A small selector lever on a numbering stamp, 2.5 mm thick with a 5.00 mm bore, must rock through 10 degrees on a flat seat without binding or wobbling. Under the bore the seat has an M3 hole tapped right through 7 mm of brass, and a fixed wall lies only 0.5 mm beyond its far side; a rotating lobe sweeps past 5.5 mm from the hole's axis, starting 4.2 mm above the seat. The lever passes on a side load of about 7 N, 5.7 mm above the seat, with a light knock at each stroke. The fitting should come apart with a screwdriver, and 500 are needed yearly.

One turned screw serves as bearing and fastener. Free-cutting steel, 11SMnPb30, is ample for 7 N, and the piece is finished with oil.

The shoulder is 4.96 mm in diameter and 2.6 mm long. It seats hard on the brass, so the screw can be tightened fully while the lever keeps 0.1 mm of end play and 0.04 mm in its bore. The M3 end is 5.5 mm long and stops 1.5 mm short of the far side, so it cannot touch the wall. A 1 mm relief under the shoulder lets the thread run out and the shoulder sit flat. The thread is wiped free of oil and set with locking varnish, so that the rocking and the knocks don't work it loose; a screwdriver still undoes it.

The domed head is 6.5 mm across, which covers the lever's bore by 0.75 mm all round and stays clear of the lobe. It is 1.6 mm high with a slot 1 mm wide and deep.

The part in CadQuery (millimetres):

```python
"""Pivot screw, head up. z = 0 is the underside of the head, 2.6 mm above the seat."""

import math

import cadquery as cq

FIT = 0.04  # running play, off the shaft
GAP = 0.2  # between machined faces that pass each other
M2, M25, M3, M5, M14 = 2, 2.5, 3, 5, 14
THREAD = {M2: 0.4, M25: 0.45, M3: 0.5, M5: 0.8, M14: 1.5}  # pitches
RELIEF_W, ROOT = 1, 0.65  # least width of a thread relief, and its depth in pitches
PIVOT_D = 5
LEVER_T = 2.5
SCREW_HEAD_D = 6.5
SCREW_HEAD_H = 1.6
SCREW_SLOT = 1
SCREW_L = 5.5
SHOULDER = LEVER_T + GAP / 2


def threaded(d, length):
    """A threaded end below z = 0, with its relief and its chamfer."""
    relief = max(THREAD[d], RELIEF_W)
    return (
        cq.Workplane("XY", origin=(0, 0, -length))
        .circle(d / 2)
        .extrude(length - relief)
        .faces("<Z")
        .edges()
        .chamfer(0.6 * THREAD[d])
        .faces(">Z")
        .workplane()
        .circle(d / 2 - ROOT * THREAD[d])
        .extrude(relief)
    )


def screw_head():
    r = SCREW_HEAD_D / 2
    rise = SCREW_HEAD_H - 1
    dome_r = (r**2 + rise**2) / (2 * rise)
    mid_z = SCREW_HEAD_H - dome_r + math.sqrt(dome_r**2 - (r / 2) ** 2)
    return (
        cq.Workplane("XZ")
        .moveTo(0, SCREW_HEAD_H)
        .threePointArc((r / 2, mid_z), (r, 1))
        .lineTo(r, 0)
        .lineTo(0, 0)
        .close()
        .revolve(360, (0, 0, 0), (0, 1, 0))
    )


shoulder = cq.Workplane("XY").circle((PIVOT_D - FIT) / 2).extrude(-SHOULDER)
slot = cq.Workplane("XY", origin=(0, 0, SCREW_HEAD_H)).box(
    2 * SCREW_HEAD_D, SCREW_SLOT, 2 * SCREW_SLOT
)

result = (
    screw_head()
    .union(shoulder)
    .union(threaded(M3, SCREW_L).translate((0, 0, -SHOULDER)))
    .cut(slot)
)
```
